Design the body that holds a small camera box above a monitor, for edges 6 to 23 mm thick with a back flat for 25 mm down and a bezel 8 mm wide; 200 are needed a year, without dedicated tooling. The box is 45 wide, 48 high and 11 mm thick, and takes an M2.5 x 18 button-head screw, its head 4.7 mm wide and 1.4 mm high, 5 mm deep into its bottom wall, 9.5 mm right of centre and 7 mm behind its face, while a 3.5 mm cable leaves its back, 3 mm above the bottom edge and 18.6 mm left of centre. Clamping is by a hand screw with a 14 mm thread, 2.5 mm pitch and 1.1 mm deep, 25 mm long, with an 11 mm tip and a 1 mm pad, which presses with up to 90 N against a bezel pad of 31 x 6.5 x 1 mm, and someone may push the box's top back with 15 N.

The screw and the bezel need two faces that oppose each other, so I make a G-clamp in one piece. It is printed in PETG on its side, so that jaw, bow and ledge all bend along their layers. The faces are 25 mm apart, which leaves 24 mm over the bezel pad, and 23 mm once the screw's own pad stands clear of the jaw.

The lip hangs 7 mm down, inside the 8 mm bezel. The screw axis is 5 mm below the monitor's top, opposite the pad. The jaw is 37 x 6.5 mm; where the 6 mm throat radius begins, 90 N at 22.5 mm gives 7.8 MPa. The bow is 10 mm thick. The thread has 0.3 mm of radial play, because printed flanks are rough.

The box stands in a 1.5 mm recess with its back on the bow, so one screw holds it without letting it turn. That screw's head is sunk in the ledge. The ledge is 33.5 mm wide, which just clears the cable.

CAD program (build123d, mm):

```python
"""Mount. A G-clamp: the jaw carries the screw, and the ledge faces it.

In use x points right as seen from the front, y up, and z from the jaw's inner face toward the user.
The monitor's top lies at y = -21.5.
"""

import math
from build123d import *

FIT = 0.25  # play a side where a piece drops into a printed one
MOUNT_W, MOUNT_H = 37, 43.5
JAW_L, JAW_T = 41, 6.5
THROAT_Y, THROAT_H, THROAT_R = 2, 18.5, 6
WEB_T, WEB_R, HEEL_R = 10, 12, 2
LAP = 2  # by which the ledge runs into the bow
LEDGE_W, LEDGE_L, LEDGE_PROUD = 33.5, 16, 1.5  # the ledge carries the camera, and is the fixed jaw
LEDGE_BACK = 25  # its face toward the screw
LIP_L, THUMB_DROP = 7, 5  # how far ledge and screw axis lie below the monitor's top
MOUNT_CORNER, MOUNT_EDGE = 1.4, 1.2
SEAT_DEPTH = 1.5  # the camera's recess in the ledge
MOUNT_SCREW_X, MOUNT_SCREW_Z = 9.5, 35
MOUNT_HOLE_D, MOUNT_RECESS_D, MOUNT_RECESS_L = 3, 5.2, 1.5
THUMB_Y = -26.5
THREAD_D, THREAD_PITCH, THREAD_DEPTH = 14, 2.5, 1.1
THREAD_CREST, THREAD_ROOT = 0.25, 0.45  # flats
THREAD_PLAY, THREAD_SLACK = 0.3, 0.05  # radial, and axial a flank
THREAD_MOUTH = 0.8  # depth of the nut's countersinks
PAD_T = 1  # the tip's face is a disc of nitrile rubber
KNOB_GAP = 5.5
CAMERA_H = 11
BELOW = (Align.CENTER, Align.CENTER, Align.MAX)
ABOVE = (Align.CENTER, Align.CENTER, Align.MIN)
MONITOR_Y = THUMB_Y + THUMB_DROP  # the shoulder that lies on the monitor's top
LEDGE_Y = MONITOR_Y - LIP_L
WEB_Y = THROAT_Y + WEB_T
FACE_Z = MOUNT_H - LEDGE_PROUD
BACK_Z = FACE_Z - CAMERA_H
THUMB_Z = -JAW_T - KNOB_GAP


def thread_coil(radius, flat, depth, turns):
    """Turns of a right-hand band whose section is `flat` wide at that radius, and widens with the thread's flanks over depth (negative: inward)."""
    flank = (THREAD_PITCH - THREAD_CREST - THREAD_ROOT) / 2 * abs(depth) / THREAD_DEPTH
    with BuildPart(mode=Mode.PRIVATE) as turn:
        with BuildSketch(Plane.XZ):
            Polygon((radius, -flat / 2), (radius + depth, -flat / 2 - flank), (radius + depth, flat / 2 + flank), (radius, flat / 2), align=None)
        sweep(path=Edge.make_helix(THREAD_PITCH, THREAD_PITCH, radius), is_frenet=True)
    return [Pos(0, 0, k * THREAD_PITCH) * turn.part for k in turns]


def rounded_bar(profile, width):
    """That side profile drawn out across the mount, with the edges of both sides rounded."""
    with BuildPart(mode=Mode.PRIVATE) as bar:
        extrude(profile, amount=width / 2, both=True)
        sides = bar.faces().sort_by(Axis.X)
        fillet(sides[0].edges() + sides[-1].edges(), MOUNT_EDGE)
    return bar.part


bore, bow_end, ledge_top = THREAD_D / 2 - THREAD_DEPTH + THREAD_PLAY, THROAT_Y - THROAT_R - LAP, LEDGE_Y + LEDGE_L
corners = lambda sketch, *spots: [sketch.vertices().sort_by_distance((*spot, 0))[0] for spot in spots]
with BuildPart() as mount:
    # The jaw runs on into a bow behind the ledge
    with BuildSketch(Plane.YZ, mode=Mode.PRIVATE) as bow:
        Polygon(
            (WEB_Y, -JAW_T), (WEB_Y, BACK_Z), (bow_end, BACK_Z), (bow_end, THROAT_H), (THROAT_Y, THROAT_H),
            (THROAT_Y, 0), (-JAW_L, 0), (-JAW_L, -JAW_T), align=None,
        )
        fillet(corners(bow, (-JAW_L, 0), (-JAW_L, -JAW_T)), MOUNT_CORNER)
        fillet(corners(bow, (THROAT_Y, 0), (THROAT_Y, THROAT_H)), THROAT_R)
        fillet(corners(bow, (WEB_Y, -JAW_T)), HEEL_R)
        fillet(corners(bow, (WEB_Y, BACK_Z)), WEB_R)
    add(rounded_bar(bow.sketch, MOUNT_W))

    # The ledge; a rebate in its back takes the monitor's top front corner
    with BuildSketch(Plane.YZ, mode=Mode.PRIVATE) as ledge:
        Polygon(
            (bow_end + LAP, THROAT_H), (bow_end + LAP, BACK_Z), (ledge_top, BACK_Z), (ledge_top, MOUNT_H),
            (LEDGE_Y, MOUNT_H), (LEDGE_Y, LEDGE_BACK), (MONITOR_Y, LEDGE_BACK), (MONITOR_Y, THROAT_H), align=None,
        )
        fillet(corners(ledge, (LEDGE_Y, MOUNT_H)), MOUNT_CORNER)
    add(rounded_bar(ledge.sketch, LEDGE_W))
    with Locations((0, THUMB_Y, THROAT_H)):  # room for the screw's tip
        Cylinder(THREAD_D / 2, 2 * PAD_T, align=ABOVE, mode=Mode.SUBTRACT)

    # The camera stands behind the ledge's rim with its back on the bow
    with Locations((0, ledge_top, BACK_Z)):
        Box(MOUNT_W, 2 * SEAT_DEPTH, CAMERA_H + FIT, align=ABOVE, mode=Mode.SUBTRACT)
    with Locations(Pos(MOUNT_SCREW_X, LEDGE_Y, MOUNT_SCREW_Z) * Rot(90, 0, 0)):
        CounterBoreHole(MOUNT_HOLE_D / 2, MOUNT_RECESS_D / 2, MOUNT_RECESS_L, LEDGE_L)
        Cone(MOUNT_RECESS_D / 2, MOUNT_RECESS_D / 2 + 0.3, 0.3, align=BELOW, mode=Mode.SUBTRACT)

    # The thumbscrew's thread runs straight in the jaw
    with Locations((0, THUMB_Y, 0)):
        Cylinder(bore, JAW_T, align=BELOW, rotation=(0, 0, 90), mode=Mode.SUBTRACT)
    with Locations((0, THUMB_Y, THUMB_Z + THREAD_PITCH / 2)):
        for groove in thread_coil(bore + THREAD_DEPTH, THREAD_CREST + 2 * THREAD_SLACK, -THREAD_DEPTH - 0.05, range(math.ceil(-THUMB_Z / THREAD_PITCH))):
            add(groove, mode=Mode.SUBTRACT)
    with Locations((0, THUMB_Y, 0), Pos(0, THUMB_Y, -JAW_T) * Rot(180, 0, 0)):
        Cone(bore - 0.1, bore + THREAD_DEPTH + 0.1, THREAD_MOUTH, align=BELOW, rotation=(0, 0, 90), mode=Mode.SUBTRACT)

result = mount.part
```
